- Caps the lower end of a motor's turning shaft and clamps the bearing's inner ring upward.
- Datum: the aircraft's plate at height 0. The part turns above it and must stay clear even if the rotor sinks 0.3 mm.
- Inner ring: 15 mm bore, 17.9 mm outside, lower face at 3 mm. The bearing's fixed shield begins at 18 mm diameter.
- Shaft end: at 4.3 mm, with three M3 threads on a 10 mm circle, 6 mm deep, and a 3.5 mm bore in the middle that stays open. The part mustn't touch it.
- Load: 168 N of propeller thrust, on top of about 3,000 N of clamping.
- Wet and dusty, up to 4,000 rpm.
- Quantity: 1,500 a year.

There are only 3 mm between the aircraft's plate and the bearing, and the part must keep clear of the plate, so screw heads can't stand proud. I sink three countersunk M3 × 8 screws into a disc whose lower face lies at 0.6 mm. If the rotor sinks, 0.3 mm remains.

The disc is 17.5 mm across, so it presses on the inner ring and stays off the shield. That leaves 0.75 mm of metal outside the countersinks. A 3 mm hole in the middle keeps the shaft's bore open, with 0.5 mm of metal between it and the countersinks.

A pilot of 14.9 mm rises 0.8 mm into the ring's bore and centres the disc. It stops 0.5 mm below the shaft, so the whole screw force goes into the ring. The screws enter the shaft by 4.3 mm.

Thrust adds at most 56 N to each screw, little beside its 1,000 N of clamping.

7075-T6 is strong enough under the heads and light. The pilot and clamping face are turned together, the holes are drilled in a jig, and the part is anodised.

CAD program (CadQuery, mm):

```python
"""Retainer. Bears on the bearing's inner ring only, which its screws clamp upward; z = 0 is the aircraft's plate."""

import cadquery as cq

CLEARANCE = {3: 3.2, 4: 4.5}
EDGE = 0.3  # the pilot's lead-in
BEARING_BORE = 15
LOWER_BEARING_Z = 3
THROUGH_D = 3
RETAINER_D = 17.5
RETAINER_Z = 0.6  # turns clear of the aircraft's plate
RETAINER_PILOT_D, RETAINER_TOP = BEARING_BORE - 0.1, LOWER_BEARING_Z + 0.8  # centres it in the inner ring
END_THREAD = 3
END_CIRCLE = 10
END_SCREWS = 3
SINK_D = 6

retainer = (
    cq.Workplane("XY", origin=(0, 0, RETAINER_Z))
    .circle(RETAINER_D / 2)
    .extrude(LOWER_BEARING_Z - RETAINER_Z)
    .faces(">Z")
    .workplane()
    .circle(RETAINER_PILOT_D / 2)
    .extrude(RETAINER_TOP - LOWER_BEARING_Z)
    .faces(">Z")
    .edges()
    .chamfer(EDGE)
    .faces(">Z")
    .workplane()
    .hole(THROUGH_D)
    .faces("<Z")
    .workplane()
    .polarArray(END_CIRCLE / 2, 0, 360, END_SCREWS)
    .cskHole(CLEARANCE[END_THREAD], SINK_D, 90)
)

result = retainer
```
